Coolant and chips must stay off a motor's encoder (IP65), yet a fitter should get at it with one hex key, so it sits under a removable cover, 5,000 a year. Measured from the joint face: the motor's end has a collar 96 across and 8 high, with a 2 mm O-ring from 3 to 5.8, and M4 threads on a 114 circle at 45 degrees to the vertical; the encoder is 48 across and ends at 38, with its plug reaching 30.3 from the axis and fifteen thin wires looping at a radius of 37; the wires rise to a socket that faces up, centred at 19.5, with a 38 square flange, M3 screws on a 31 square, and solder cups 12 below the flange. There are 87 mm of room behind the joint, and the cover bears only the push and pull of the socket's plug.

The shape is a drum for the encoder with a square tower for the socket, die cast in A380. The main core draws out of the joint face and a slide forms the tower's inside.

The drum is 103 across with a wall of 3.5 round the 96 bore, and 49 long. Its wall runs on under the tower to 10 from the joint, so the O-ring has a seat all round. The tower's top lies 87.3 above the axis, which leaves about 24 between solder cups and drum for the wires to bend. Columns in its corners take the M3 threads, and a round seat 0.8 deep takes a gasket.

Four ears, 5 thick, hold the cover. Two more are tapped M4: the cover's own screws, turned into them, push it off its sticking O-ring. The joint face, the bore with its 20-degree lead-in, and the tower's top with its gasket seat are machined.

The model, in CadQuery:

```python
"""Encoder cover."""

import math
import cadquery as cq

PAINT_DRAFT = 1.5  # degrees, on the drum, outside and inside
CORE_DRAFT = 3  # degrees, on the ears and on the ledge under the tower
DIE_STOCK = 0.5  # a side, left on the joint face, in the bore and, roughly, on the tower's top for machining
MOUTH_W, MOUTH_L = 0.9, 2.5  # the lead-in of 20 degrees that takes an O-ring into its bore
FLANGE_T = 18
HOUSING_L = 185
HOUSING_END = FLANGE_T + HOUSING_L
SHIELD_T = 10
SHIELD_END = HOUSING_END + SHIELD_T
COVER_SEAT_D = 96
COVER_SEAT_L = 8
BODY_L = 262
COVER_L = BODY_L - SHIELD_END
COVER_R, COVER_WALL, COVER_EDGE_R = 51.5, 3.5, 6
COVER_CIRCLE, COVER_EAR_R, COVER_EAR_T = 114, 5, 5
COVER_SCREW_D = 4
COVER_HOLE = 4.5
JACK_ANGLES = (0, 180)  # two tapped ears, in which the cover's own screws jack it off its O-ring
TOWER_W, TOWER_L, TOWER_TOP, TOWER_EDGE_R = 41, 40, 87.3, 1.5
TOWER_ROOM = 33
SIGNAL_Z = 232.5
SIGNAL = dict(holes=31, seat=44)
SOCKET_SCREW_D = 3
SIGNAL_THREAD = 8
GASKET_SQUEEZED = 0.8
COLUMN_R = 3.5
BASE_DRAFT = 1


def tan(degrees):
    return math.tan(math.radians(degrees))


def polar(r, degrees):
    return r * math.cos(math.radians(degrees)), r * math.sin(math.radians(degrees))


COVER_ANGLES = (45, 135, 225, 315)
COVER_HOLES, JACK_HOLES = ([polar(COVER_CIRCLE / 2, a) for a in angles] for angles in (COVER_ANGLES, JACK_ANGLES))
TAP_DRILL = {3: 2.5, 4: 3.3, 5: 4.2, 8: 6.8}
PITCH = {3: 0.5, 4: 0.7, 5: 0.8, 8: 1.25}
DRILL_POINT = 140


def turned(points):
    """A half section through (radius, z), revolved about Z."""
    return cq.Workplane("XZ").polyline(points).close().revolve(360, (0, 0, 0), (0, 1, 0))


def drill_depth(size, thread):
    """The full diameter of a tap drill goes this deep."""
    return thread + 1.6 * PITCH[size]


def tapped_hole(size, thread):
    """A blind thread, from z = 0 down, with the rest of its drilled hole."""
    core, deep = TAP_DRILL[size] / 2, drill_depth(size, thread)
    return turned([(0, 0), (size / 2, 0), (size / 2, -thread), (core, -thread), (core, -deep), (0, -deep - core / tan(DRILL_POINT / 2))])


def bore_mouth(d):
    """(radius, depth from the end face) along the lead-in of a bore that takes an O-ring."""
    return [(d / 2 + MOUTH_W, 0), (d / 2, MOUTH_L)]


COVER_PAD = cq.Plane(origin=(0, TOWER_TOP, SIGNAL_Z - SHIELD_END), xDir=(1, 0, 0), normal=(0, 1, 0))
COVER_BORE = [*bore_mouth(COVER_SEAT_D), (COVER_SEAT_D / 2, COVER_SEAT_L + 1)]


def socket_room(side, holes):
    """A square opening that leaves a column in each corner for a socket's screws."""
    return (
        cq.Sketch()
        .rect(side, side)
        .parray(holes / math.sqrt(2), 45, 360, 4)
        .circle(COLUMN_R, mode="s")
        .reset()
        .vertices()
        .fillet(2.5)
    )


def cover_room():
    """The inside of the drum, as the core forms it."""
    r, deep = COVER_SEAT_D / 2 - DIE_STOCK, COVER_L - COVER_WALL
    room = turned([(0, -DIE_STOCK), (r, -DIE_STOCK), (r - deep * tan(PAINT_DRAFT), deep), (0, deep)])
    return room.edges(">Z").fillet(COVER_EDGE_R - COVER_WALL)


def tower_room(outside=1):
    """The way for the encoder wires, as the slide forms it; it begins so far outside the pad."""
    section, ledge = socket_room(TOWER_ROOM, SIGNAL["holes"]), COVER_SEAT_L + 2
    mouth = cq.Workplane("XZ", origin=(0, TOWER_TOP + DIE_STOCK, SIGNAL_Z - SHIELD_END))
    room = mouth.placeSketch(section).extrude(TOWER_TOP / 2 + 4, taper=BASE_DRAFT)
    room = room.union(mouth.placeSketch(section).extrude(-outside, combine=False))
    # the drum's wall runs on under the tower, so that the O-ring has its seat all round
    return room.cut(turned([(0, 0), (COVER_R, 0), (COVER_R, ledge), (0, ledge + COVER_R * tan(CORE_DRAFT))]))


def encoder_cover_casting():
    top = TOWER_TOP + DIE_STOCK / 2 + (TOWER_L + DIE_STOCK) * tan(BASE_DRAFT)
    section = cq.Sketch().push([(0, top / 2)]).rect(TOWER_W, top).reset().vertices(">Y").fillet(TOWER_EDGE_R)
    tower = (
        cq.Workplane("XY", origin=(0, 0, -DIE_STOCK))
        .placeSketch(section)
        .extrude(TOWER_L + DIE_STOCK, taper=BASE_DRAFT)
        .faces(">Z")
        .edges()
        .fillet(1)
    )
    drum = (
        turned([(0, -DIE_STOCK), (COVER_R, -DIE_STOCK), (COVER_R - COVER_L * tan(PAINT_DRAFT), COVER_L), (0, COVER_L)])
        .edges(">Z")
        .fillet(COVER_EDGE_R)
    )
    ear = (
        cq.Workplane("XY", origin=(0, 0, -DIE_STOCK))
        .center(COVER_CIRCLE / 2 - COVER_EAR_R, 0)
        .slot2D(4 * COVER_EAR_R, 2 * COVER_EAR_R)
        .extrude(COVER_EAR_T + DIE_STOCK, taper=CORE_DRAFT)
    )
    casting = tower.union(drum)
    for a in COVER_ANGLES + JACK_ANGLES:
        casting = casting.union(ear.rotate((0, 0, 0), (0, 0, 1), a))
    return casting.cut(cover_room()).cut(tower_room())


# the joint face and the pad are machined flat
machined = cq.Workplane("XY").box(2 * TOWER_TOP, 2 * TOWER_TOP, 2 * COVER_L, centered=(True, True, False))
screw_hole = tapped_hole(SOCKET_SCREW_D, SIGNAL_THREAD).val()
screw_holes = (
    cq.Workplane(COVER_PAD)
    .rect(SIGNAL["holes"], SIGNAL["holes"], forConstruction=True)
    .vertices()
    .eachpoint(lambda loc: screw_hole.moved(loc), useLocalCoordinates=True)
)

cover = (
    encoder_cover_casting()
    .intersect(machined)
    .cut(turned([(0, 0), *COVER_BORE, (0, COVER_BORE[-1][1])]))
    .copyWorkplane(cq.Workplane("XY", origin=(0, 0, COVER_EAR_T)))
    .pushPoints(COVER_HOLES)
    .hole(COVER_HOLE, COVER_EAR_T)
    .copyWorkplane(cq.Workplane("XY", origin=(0, 0, COVER_EAR_T)))
    .pushPoints(JACK_HOLES)
    .hole(COVER_SCREW_D, COVER_EAR_T)
    .copyWorkplane(cq.Workplane(COVER_PAD))
    .pushPoints([(0, 0)])
    .hole(SIGNAL["seat"], GASKET_SQUEEZED)
    .cut(screw_holes)
)

result = cover
```
